In a track tensioner, a coil spring pushes a two-armed yoke that carries the front wheel. This piece passes the spring's force to the arms. Sizes in mm from the spring's axis.

- Spring: 80 outside diameter, 16 wire, ground end, up to 17 kN.
- Arms: 50 high, inner faces at ±61, level with the axis.
- A guide rod inside the spring ends in a 40 mm spigot, which must be held square and central.
- The yoke slides between rails. Farther than 45 to either side of the axis, only 52 of height is free, centred on it.
- It must be one with arms and rod for life, in mud and under shocks.
- Quantity: 1,000 a year.

A flat plate with a round middle meets all of this, so it is cut by laser from S355 and welded to arms and rod, then painted.

The middle is 80 mm across, as wide as the spring, and gives its ground end a full seat. To the sides it narrows to 50 mm, the arms' height, which passes between the rails with 1 mm above and below. The round part ends 40 mm from the axis, inside the 45 mm where the rails begin. A 40.3 mm hole centres the rod's spigot for welding.

The thickness of 20 mm follows from bending. Half the force, 8.5 kN, acts about 20 mm from the axis and is carried at 61 mm, which makes 345 Nm. Across the hole 39.7 mm of plate is left: 345,000 / (39.7 × 20² / 6) = 130 MPa, without counting the rod's help.

CAD program (CadQuery, mm):

```python
"""Yoke bridge. Its round middle is the spring's front seat."""

import cadquery as cq

FRAME_HALF, PLATE_T = 88, 6
FRAME_INNER = FRAME_HALF - PLATE_T
SLIDE_PLAY = 1
ARM_T = 20
ARM_H = 50
ARM_INNER = FRAME_INNER - SLIDE_PLAY - ARM_T
BRIDGE_T = 20
SPRING_D = 80
ROD_SPIGOT = 40
SPIGOT_PLAY = 0.3

seat = cq.Workplane("XY").circle(SPRING_D / 2).extrude(BRIDGE_T)

result = (
    cq.Workplane("XY")
    .rect(2 * ARM_INNER, ARM_H)
    .extrude(BRIDGE_T)
    .union(seat)
    .faces(">Z")
    .workplane(origin=(0, 0, BRIDGE_T))
    .hole(ROD_SPIGOT + SPIGOT_PLAY)
)
```
